- Closes the foot of a pistol-grip pipette controller and carries its charging socket.
- Datum: underside of the foot, on the grip's axis.
- Grip: two shells that end 14.5 mm up. Their outside lies 2.2 mm under the grip's skin as far as 23.5 mm up, where the full skin begins, about 47 x 37 mm.
- Each shell has a ledge inside, 5 mm forward of the axis: top face 16 mm up, edge 12.1 mm from the middle plane.
- Socket, 2 mm forward of the axis: M8 body with flats 7.3 mm apart, flange 10.2 mm across and 1.5 mm thick, nut inside. It mustn't touch the table.
- The plug goes in with 5 to 15 N.
- The pump inside needs an opening to room air, for about 6 ml/s.
- Fitted by hand once the shells are joined. Wiped with 70% ethanol, 10 to 35 °C.
- Quantity: 20,000 a year.

This is a cup that must go on by hand, carry a socket and let air through. I mould it in ABS with 2 mm walls, which leaves 0.2 mm round the shells. It overlaps them by 9 mm and so also holds their lower ends together.

Two hooks, 6 mm wide and 2 mm thick at the root, rise from the floor and catch the ledges by 0.8 mm. They are free over about 14 mm, so the strain in snapping on is 1.5 x 2 x 0.8 / 14² = 1.2%, which ABS bears.

A window through the floor under each hook lets the mould form the barb without a slide. The same two windows, about 6 x 2 mm each, let the pump's air in and out.

The socket sits in a well 2 mm deep, so its 1.5 mm flange stays 0.5 mm off the table. Its hole has flats 7.5 mm apart, which keep the socket from turning while the nut is tightened.

CAD program (build123d, mm):

```python
"""Base cap."""

import math
from functools import cache
from build123d import *

WALL = 2
DRAFT = 0.75
GRIP = [(-21.8, -1, 19.5, -1, 17.5), (-22.7, 24, 24, 24, 18.5), (-23, 48, 26, 48, 19), (-20.5, 74, 25, 73, 17.5), (-17.5, 98, 22.5, 92, 16),
        (-18.5, 117, 22, 106, 15.5), (-25, 136, 18, 121, 13.5)]
FULL = 2.2
CAP_H, CAP_R = 23.5, 2
SPIGOT_Z = 14.5
HOOK_X, HOOK_Y, HOOK_W, HOOK_T, HOOK_BARB, LEDGE = -5, 12, 6, 2, 0.9, 1.5
HOOK_TOP = SPIGOT_Z + LEDGE + 0.2
SOCKET_X, SOCKET_WELL = -2, 2


def turned(*points):
    """A round body about z from (radius, height) points; a third number rounds that corner."""
    with BuildPart() as part:
        with BuildSketch(Plane.XZ) as profile:
            Polygon(*[p[:2] for p in points], align=None)
            for r, z, radius in (p for p in points if len(p) > 2):
                fillet(profile.vertices().sort_by_distance((r, z, 0))[0], radius)
        revolve(axis=Axis.Z)
    return part.part


def drafted(sketch, height, plane=Plane.XY, angle=DRAFT):
    """A sketch extruded from a plane, narrowing by the angle of draft."""
    with BuildPart() as part:
        with BuildSketch(plane):
            add(sketch)
        extrude(amount=height)
        sides = [f for f in part.faces() if abs(f.normal_at().dot(plane.z_dir)) < 0.5]
        draft(sides, plane, math.copysign(1, height) * angle)
    return part.part


def oval(a, b, half, egg):
    """The section of the housing between two points of its outline."""
    points = []
    for k in range(12):
        c, s = math.cos(k * math.pi / 6), math.sin(k * math.pi / 6)
        r = (abs(c) ** FULL + abs(s) ** FULL) ** (-1 / FULL)
        points.append((a + b) / 2 + (b - a) / 2 * r * s + Vector(0, half * r * c * (1 - egg * r * s), 0))
    return Wire([Edge.make_spline(points, periodic=True, parameters=list(range(13)))])


def lofted(rows, depth, egg=0.0):
    """A smooth body through the rows, lying depth under the skin."""
    lines = [[Vector(row[i], 0, row[i + 1]) for row in rows] for i in (0, 2)]
    for line, side in zip(lines, (-1, 1)):
        steps = [(b - a).normalized() for a, b in zip(line, line[1:])]
        normals = [(a + b).cross(Vector(0, side, 0)).normalized() for a, b in zip(steps[:1] + steps, steps + steps[-1:])]
        line[:] = [p + inward * depth for p, inward in zip(line, normals)]
    return Solid.make_loft([oval(a, b, row[4] - depth, egg) for a, b, row in zip(*lines, rows)])


@cache
def grip(depth):
    return lofted(GRIP, depth)


def across(outline):
    """An outline drawn right across the housing, with draft both ways from the seam."""
    with BuildPart() as part:
        add(drafted(outline, 30, Plane.XZ, -DRAFT))
        mirror(about=Plane.XZ)
    return part.part


def below(z):
    with BuildSketch() as outline:
        Polygon((-40, -15), (40, -15), (40, z), (-40, z), align=None)
    return across(outline.sketch)


def hook_windows():
    with BuildSketch() as outline:
        Rectangle(HOOK_W + 0.1, 2)
    return [Pos(HOOK_X, side * (HOOK_Y + 0.8), 0) * drafted(outline.sketch, HOOK_TOP) for side in (-1, 1)]


with BuildPart() as part:
    add(grip(0) & below(CAP_H))
    split(bisect_by=Plane.XY)
    fillet(part.faces().sort_by(Axis.Z)[0].edges(), CAP_R)
    add(grip(WALL).split(Plane.XY.offset(WALL)), mode=Mode.SUBTRACT)
    with Locations((SOCKET_X, 0, 0)):  # well for the charging socket
        add(turned((0, 1), (8.7, 1), (8, SOCKET_WELL + WALL), (0, SOCKET_WELL + WALL)))
        add(turned((0, 0), (6.7, 0), (6.3, SOCKET_WELL), (0, SOCKET_WELL)), mode=Mode.SUBTRACT)
    with BuildSketch(Pos(SOCKET_X, 0, 0)):
        Circle(4.1)
        Rectangle(9, 7.5, mode=Mode.INTERSECT)
    extrude(amount=5, mode=Mode.SUBTRACT)
    with BuildPart() as hooks:  # snap hooks; the windows under them let the pump breathe
        with BuildSketch(Plane.YZ.offset(HOOK_X)):
            Polygon((HOOK_Y - HOOK_T - 0.2, 1), (HOOK_Y + HOOK_BARB, 1), (HOOK_Y + HOOK_BARB, HOOK_TOP + 0.5), (HOOK_Y - 0.3, HOOK_TOP + 2.5),
                    (HOOK_Y - HOOK_T + 0.3, HOOK_TOP + 2.5), align=None)
        extrude(amount=HOOK_W / 2, both=True)
        draft(hooks.faces().filter_by(Axis.X), Plane.XY, DRAFT)
        mirror(about=Plane.XZ)
    add(hook_windows(), mode=Mode.SUBTRACT)

result = part.part
```
